Please design the end stop for a vertical slide. One goes above the slide and one below, each pointing its buffer at the slide's edge.

The stop stands out from the flat front face of a mast. The face is 30 wide and has an 11 mm hole on its centreline; a screw put in from behind reaches 12 mm beyond the face. The slide's plate runs with its middle 38 mm in front of that face. It should meet a bought rubber buffer, 30 in diameter and 30 high, with an M8 stud 9 long. The end of a guide rail lies 25 mm from the hole's axis, on the slide's side; the rail stands 17.5 mm off the face.

If the limit switch fails, the drive's peak and the slide's weight together press with 3.4 kN along the mast. 24 a year, indoors.

Two tapped holes at right angles in a solid block are all this needs. I saw it from bright 30 mm square in S235, so four sides come finished and flat. Thirty matches the mast's face and the buffer's diameter, and leaves 10 mm to the rail's end.

The block is 50 long. The buffer's M8 hole lies 38 from the mast, in line with the plate's middle, so the plate meets it centrally. The buffer overhangs the end by 3 mm, which is harmless. It reaches past the rail's end, 5.5 mm in front of the rail while unloaded. The full 3.4 kN squeezes it to about half its height; it then bulges some 6 mm and touches the rail, so look it over for cuts after such a stop.

The load gives 3.4 kN × 38 mm = 129 N m. One M10 screw clamps with about 27 kN, 15 mm from the edge, and resists some 400 N m before the block tips. Friction holds about 4 kN against sliding.

The M10 thread is 18 deep and the M8 thread 12. About 9 mm of steel remains between the two holes. The blocks are powder coated.

CAD program (CadQuery, mm):

```python
"""Height stop, drawn as the lower one, about its middle: the mast's face lies at y = 25, and the buffer sits on top, at z = 15.

Stands out from the mast; its buffer meets the slide plate's edge, and it ends the travel before the slide can run off its rail."""

import cadquery as cq

PITCH = {4: 0.7, 5: 0.8, 6: 1.0, 8: 1.25, 10: 1.5, 12: 1.75, 16: 2.0, 20: 1.5}  # M20x1.5 is the conduit thread of EN 60423
LIFT_BUFFER = (30, 30, 8, 9)
TOOL_BUFFER = LIFT_BUFFER
TOOL_BUFFER_Y = -13
wide, high, length = 30, 30, 50


def hole_section(size, depth):
    """Half the section of a drilled hole, as radius and height below its mouth."""
    r = size / 2
    core, floor = round(size - PITCH[size], 1) / 2, depth + 3 * PITCH[size]
    return [(0, 0), (r, 0), (r, -depth), (core, -depth), (core, -floor), (0, -floor - 0.6 * core)]


def tapped(plane, at, size, depth):
    """A blind tapped hole, running from at against the plane's y axis."""
    return (
        cq.Workplane(plane, origin=at)
        .polyline(hole_section(size, depth))
        .close()
        .revolve(360, (0, 0), (0, 1))
    )


result = (
    cq.Workplane("XY")
    .box(wide, length, high)
    .cut(tapped("XY", (0, length / 2, 0), 10, 18))
    .cut(tapped("XZ", (0, TOOL_BUFFER_Y, high / 2), TOOL_BUFFER[2], 12))
)
```
